Inside a robot's wrist, this part gives a plastic cover something firm to be screwed to, above the last joint's drive. It rests on four posts whose tops lie in one plane. About the wrist's axis, two posts with M4 threads stand at 31 mm radius, at 60° and 120°, and two with M3 threads at 35 mm radius, at 218° and 322°. The cover's three M3 screws come from above at 23 mm radius, at 90°, 210° and 330°. The cover's wall leaves 39 mm radius free, and its ribs come in to 31.5 mm at 190°, 245°, 295° and 350°. A lead with a 10 × 4.5 mm plug must pass through the middle. A hand may push the cover sideways with 150 N. The space is closed but may be damp during service. Make 800 a year.

The job is to join seven screw points in one plane, so a flat plate does it. I choose steel DC01, 3.04 mm thick: an M3 thread gets six turns in it, and no nuts or inserts are needed. A laser cuts the outline, the three threads are tapped in a jig, and zinc plating guards against rust.

The body is a disc of 28 mm radius, which stays 3.5 mm clear of the cover's ribs. Four rounded arms reach out to the posts, 11 mm wide at the M4 posts and 7 mm at the M3 ones. The longest ends at 38.5 mm radius, just inside the cover's wall.

A 34 mm opening in the middle passes the lead with its plug and still leaves 4.5 mm of steel inside each cover thread.

The part in build123d (millimetres):

```python
"""Cover carrier."""

import functools
import math
from collections import namedtuple
from build123d import *

PITCH = {2: 0.4, 2.5: 0.45, 3: 0.5, 4: 0.7, 5: 0.8, 6: 1, 8: 1.25}
TAP_DRILL = {2: 1.6, 2.5: 2.05, 3: 2.5, 4: 3.3, 5: 4.2, 6: 5, 8: 6.8}
CLEARANCE = {2.5: 2.9, 3: 3.4, 4: 4.5, 5: 5.5, 6: 6.6}
Bore = namedtuple("Bore", "at along d depth tap thread sink reamed pitch", defaults=(0, 0, 0, False, 0))


def polar(radius, angle, z=0):
    return Vector(radius * math.cos(math.radians(angle)), radius * math.sin(math.radians(angle)), z)


def spaced(count, first=0):
    return [first + 360 * k / count for k in range(count)]


def plain(radius, angles, z, way, d, depth, **more):
    """A bolt circle, drilled along z."""
    return [Bore(polar(radius, a, z), Vector(0, 0, way), d, depth, **more) for a in angles]


def tapped(radius, angles, z, way, size, thread):
    return plain(radius, angles, z, way, TAP_DRILL[size], thread + math.ceil(6 * PITCH[size]) / 2, tap=size, thread=thread)


def chamfered(profile):
    """The corners (r, z) of a half section; a third number chamfers that corner."""
    corners = []
    for before, (r, z, *size), after in zip(profile[-1:] + profile[:-1], profile, profile[1:] + profile[:1]):
        ways = [Vector(p[0] - r, p[1] - z).normalized() * size[0] for p in (before, after)] if size else [Vector()]
        corners += [(r + w.X, z + w.Y) for w in ways]
    return corners


def half_section(profile):
    with BuildSketch(Plane.XZ) as sketch:
        with BuildLine():
            Polyline(*chamfered(profile), close=True)
        make_face()
    return sketch.sketch


def revolved(profile):
    with BuildPart() as body:
        revolve(half_section(profile), Axis.Z)
    return body.part


@functools.cache
def bore_shape(d, depth, tap, thread, sink):
    mouth = [(sink / 2, -0.5), (sink / 2, 0), (d / 2, (sink - d) / 2)] if sink else [((tap or d) / 2, -0.5)]
    threaded = [(tap / 2, thread), (d / 2, thread)] if tap else []
    return revolved([(0, -0.5), *mouth, *threaded, (d / 2, depth), (0, depth + 0.3 * d)])


def drill(bores):
    add([Plane(b.at, z_dir=b.along) * bore_shape(b.d, b.depth, b.tap, b.thread, b.sink) for b in bores], mode=Mode.SUBTRACT)


Posts = namedtuple("Posts", "r angles size flats length pad")
POSTS = (Posts(31, (60, 120), 4, 7, 25, 11), Posts(35, (218, 322), 3, 5.5, 80, 7))
CARRIER_THICKNESS = 3.04
CARRIER_R = 28
CARRIER_OPENING_R = 17
CARRIER_SCREW_R, CARRIER_SCREW_ANGLES = 23, spaced(3, 90)


def carrier_blank():
    with BuildPart() as plate:
        with BuildSketch():
            Circle(CARRIER_R)
            for p in POSTS:
                for angle in p.angles:
                    SlotCenterPoint(polar(CARRIER_R - 1, angle), polar(p.r, angle), p.pad)
                with Locations(*(polar(p.r, angle) for angle in p.angles)):
                    Circle(CLEARANCE[p.size] / 2, mode=Mode.SUBTRACT)
            Circle(CARRIER_OPENING_R, mode=Mode.SUBTRACT)
        extrude(amount=CARRIER_THICKNESS)
    return plate.part


def carrier_bores():
    return tapped(CARRIER_SCREW_R, CARRIER_SCREW_ANGLES, CARRIER_THICKNESS, -1, 3, CARRIER_THICKNESS + 1)


with BuildPart() as carrier:
    add(carrier_blank())
    drill(carrier_bores())

result = carrier.part
```
